This is the outer weather cover of a white patrol robot that stands in sun and rain, 200 a year. From the robot's middle and the ground, it rests on a top plate at z 404 with M5 holes at x ±345, y ±85, and stays clear of tyres 330 mm across, centred at x ±192.5, z 165, that fill y 212 to 284 on each side. A column (x -58 to 48, y ±83) and a lidar's carrier (to x 111, y ±54) rise through it, the lidar's underside is at z 568 and a turret cover's rim hangs at z 542 and forward of x 46 slopes down to z 526; four connectors at x -173, within y ±57, are plugged by hand from above, and the cover also carries side lamps, a microphone in the nose, an antenna with a 16 mm thread and a 22 mm stop button.

At 200 a year an injection mould of this size would cost more than it saves. The shell is vacuum formed in ASA, which stands sunlight, from 5 mm sheet that draws down to about 3 mm.

Forming sets the shape: flanks with 3 degrees of draft, rounded edges and no undercuts. Everything open is routed or drilled afterwards.

The shell stands on four ASA blocks, 15 mm high, which are glued inside its front and rear walls over the top plate's holes. Screws from below enter M5 inserts in them. The blocks are parts of their own and aren't drawn here.

The side edge runs at z 370 and rises to 382 at the rear, at least 40 mm above the tyres. Between the wheels a tab reaches down to z 300 and still keeps 32 mm from the tread.

The plinth ends at z 540 and the round shelf under the lidar at z 565, so they stay 2 and 3 mm below their neighbours. Forward of x 44 the plinth slopes down with the turret cover's rim and stays at least 2 mm below it. The opening clears column and carrier by at least 4 mm. A hatch of 80 × 124 mm lets a hand reach the connectors. A separate cover with a foam gasket closes it, screwed to M4 blind rivet nuts in the eight 6 mm holes around it. Antenna and stop button stand on the flat rear deck, where nothing covers them.

CAD program (FreeCAD, mm):

```python
"""Deck shell."""

import math

import FreeCAD as App
import Part
from FreeCAD import Vector

SKIN, SKIN_R, CREASE_R, SKIRT_DRAFT, SKIRT_Z = 3, 5, 2.5, 3, 280
SKIRT_X, SKIRT_Y = 373, 233
LEAN = math.tan(math.radians(SKIRT_DRAFT))
BAND = [(SKIRT_X, 180, 436), (337, SKIRT_Y, 436), (-306, SKIRT_Y, 458), (-SKIRT_X, 180, 458)]
ROOF = [(190, 128, 478), (20, 148, 492), (-280, 122, 492)]
ROOF_Z = ROOF[-1][2] + SKIN_R
PLINTH = [(44, 130, 535), (-80, 130, 535), (-100, 114, 535), (-113, 127, 465), (-88, 147, 465), (228, 134, 465), (44, 147, 465)]
NOSE = [(62, 69, 558), (98, 69, 558), (169, 70, 530), (180, 74, 460), (56, 74, 460)]
SHELF_X, SHELF_R, SHELF_Z = 88, 73, 565
TAB_TOP, TAB_TIP, TAB_Z, EDGE_Z = 114, 49, 300, 370
SKIRT_EDGE = [(-390, 384), (-306, 382), (-TAB_TOP, EDGE_Z), (-TAB_TIP, TAB_Z), (TAB_TIP, TAB_Z), (TAB_TOP, EDGE_Z), (342, EDGE_Z), (369, 387), (390, 387)]
STRIPES = [(128, 375), (82, 352), (42, 330)]  # length and height of each lamp slot
STRIPE_H = 10
STRIPE_SLANT = 8
ANTENNA_AT = (-250, -75)
ANTENNA_HOLE = 16.5
MICROPHONE_X = 179
MICROPHONE_Z = 495
MICROPHONE_D = 6
OPENING_Z = 520
STOP_AT, STOP_HOLE = (ANTENNA_AT[0], -ANTENNA_AT[1]), 22.5  # the stop button stands on the rear deck, behind the turret
COLUMN_BACK = -58
COLUMN_FRONT = 48
COLUMN_Y = 83
BRIDGE_X = -173
DECK_HATCH = (80, 124)
DECK_LAP = 16
RIVET_NUT = (6, 9, 12)


def prism(points, bottom, top, radius=0):
    """An outline in XY, extruded from bottom to top, with its upright edges rounded."""
    corners = [Vector(x, y, bottom) for x, y in points]
    solid = Part.Face(Part.makePolygon([*corners, corners[0]])).extrude(Vector(0, 0, top - bottom))
    if radius:
        solid = solid.makeFillet(radius, [e for e in solid.Edges if e.BoundBox.ZLength > 1])
    return solid


def both_sides(points):
    """A half outline and its mirror image about the second axis."""
    return [*points, *[(-a, b) for a, b in reversed(points) if a]]


def holes(points, d, depth, direction=Vector(0, 0, -1)):
    return [Part.makeCylinder(d / 2, depth, Vector(*p), direction) for p in points]


def convex_hull(points):
    """The convex solid with these corners."""
    faces = {}
    for i, a in enumerate(points):
        for j, b in enumerate(points[:i]):
            for c in points[:j]:
                normal = (b - a).cross(c - a)
                if normal.Length < 1e-6:
                    continue
                normal.normalize()
                heights = [(p - a).dot(normal) for p in points]
                if max(heights) > 1e-6 and min(heights) < -1e-6:
                    continue
                rim = tuple(k for k, h in enumerate(heights) if abs(h) < 1e-6)
                if rim in faces:
                    continue
                if max(heights) > 1e-6:
                    normal = normal * -1
                # Put the corners of the face in order around its middle
                loop = [points[k] for k in rim]
                middle = sum(loop, Vector()) * (1 / len(loop))
                spoke = loop[0] - middle
                side = normal.cross(spoke)
                loop.sort(key=lambda p: math.atan2((p - middle).dot(side), (p - middle).dot(spoke)))
                faces[rim] = Part.Face(Part.makePolygon([*loop, loop[0]]))
    return Part.makeSolid(Part.makeShell(list(faces.values())))


def faceted(corners, depth):
    """The body through these corners and their mirror images, grown by the rounding; depth is how far under the skin."""
    body = convex_hull([Vector(x, s * y, z) for x, y, z in corners for s in (-1, 1)])
    return Part.makeSolid(body.makeOffsetShape(SKIN_R - depth, 1e-4, inter=True))


def creases(form, bodies):
    """The edges of the form where the two bodies meet: they lie on the surface of both."""
    edges = []
    for e in form.Edges:
        if e.Degenerated:
            continue
        middle = Part.Vertex(e.valueAt((e.FirstParameter + e.LastParameter) / 2))
        if all(middle.distToShape(body.Shells[0])[0] < 1e-3 for body in bodies):
            edges.append(e)
    return edges


def deck_form(depth):
    band = [(x - math.copysign(LEAN * (z - SKIRT_Z), x), y - LEAN * (z - SKIRT_Z), z) for x, y, z in BAND]
    top = SHELF_Z - depth
    drum = Part.makeCone(SHELF_R + 3 - depth, SHELF_R - depth, top - 470, Vector(SHELF_X, 0, 470))
    form = drum.makeFillet(SKIN_R - depth, [e for e in drum.Edges if e.CenterOfMass.z > top - 0.01])
    for corners in (NOSE, PLINTH, [*[(x, y, SKIRT_Z) for x, y, _ in BAND], *band, *ROOF]):
        body = faceted(corners, depth)
        joined = form.fuse(body).Solids[0]
        if not depth:
            joined = joined.makeFillet(CREASE_R, creases(joined, (form, body)))
        form = joined
    return form


def stripe_outline(length, z):
    return both_sides([(length / 2 - STRIPE_SLANT, z - STRIPE_H / 2), (length / 2, z + STRIPE_H / 2)])


def flank_place(side, y, z, draft):
    """Slots in a flank slope down to the outside by its draft, and shed rain."""
    return App.Placement(Vector(0, side * y, z), App.Rotation(Vector(1, 0, 0), 90 - side * draft))


def stripes(side):
    place = flank_place(side, SKIRT_Y, SKIRT_Z, SKIRT_DRAFT)
    return [prism(stripe_outline(length, z - SKIRT_Z), -20, 20, 1.6).transformed(place.toMatrix()) for length, z in STRIPES]


def deck_opening():
    corners = both_sides([(COLUMN_Y + 5, COLUMN_BACK - 5), (COLUMN_Y + 5, COLUMN_FRONT + 18), (58, COLUMN_FRONT + 18), (58, 116)])
    return prism([(x, y) for y, x in corners], OPENING_Z, SHELF_Z, 9)


DECK_SCREWS = [*[(s * (DECK_HATCH[0] + DECK_LAP) / 2, y) for s in (-1, 1) for y in (-54, 0, 54)], *[(0, s * (DECK_HATCH[1] + DECK_LAP) / 2) for s in (-1, 1)]]


def deck_hatch():
    x, y = DECK_HATCH[0] / 2, DECK_HATCH[1] / 2
    corners = [(BRIDGE_X - x, -y), (BRIDGE_X + x, -y), (BRIDGE_X + x, y), (BRIDGE_X - x, y)]
    return prism(corners, ROOF_Z - 2 * SKIN, ROOF_Z + 2 * SKIN, 6)


deck = deck_form(0).cut(deck_form(SKIN))

upright = App.Placement(Vector(0, 0, 0), App.Rotation(Vector(1, 0, 0), 90))
deck = deck.cut(prism([*SKIRT_EDGE, (390, 250), (-390, 250)], -260, 260).transformed(upright.toMatrix()))

cutters = stripes(-1) + stripes(1)
cutters += [deck_opening(), deck_hatch()]
cutters += holes([(BRIDGE_X + x, y, ROOF_Z + 1) for x, y in DECK_SCREWS], RIVET_NUT[0], 8)
cutters += holes([(*ANTENNA_AT, ROOF_Z + 1)], ANTENNA_HOLE, 8)
cutters += holes([(*STOP_AT, ROOF_Z + 1)], STOP_HOLE, 8)
cutters += holes([(MICROPHONE_X + 3, 0, MICROPHONE_Z)], MICROPHONE_D, 10, Vector(-1, 0, 0))
for cutter in cutters:
    deck = deck.cut(cutter)

result = deck
Part.show(result)
```
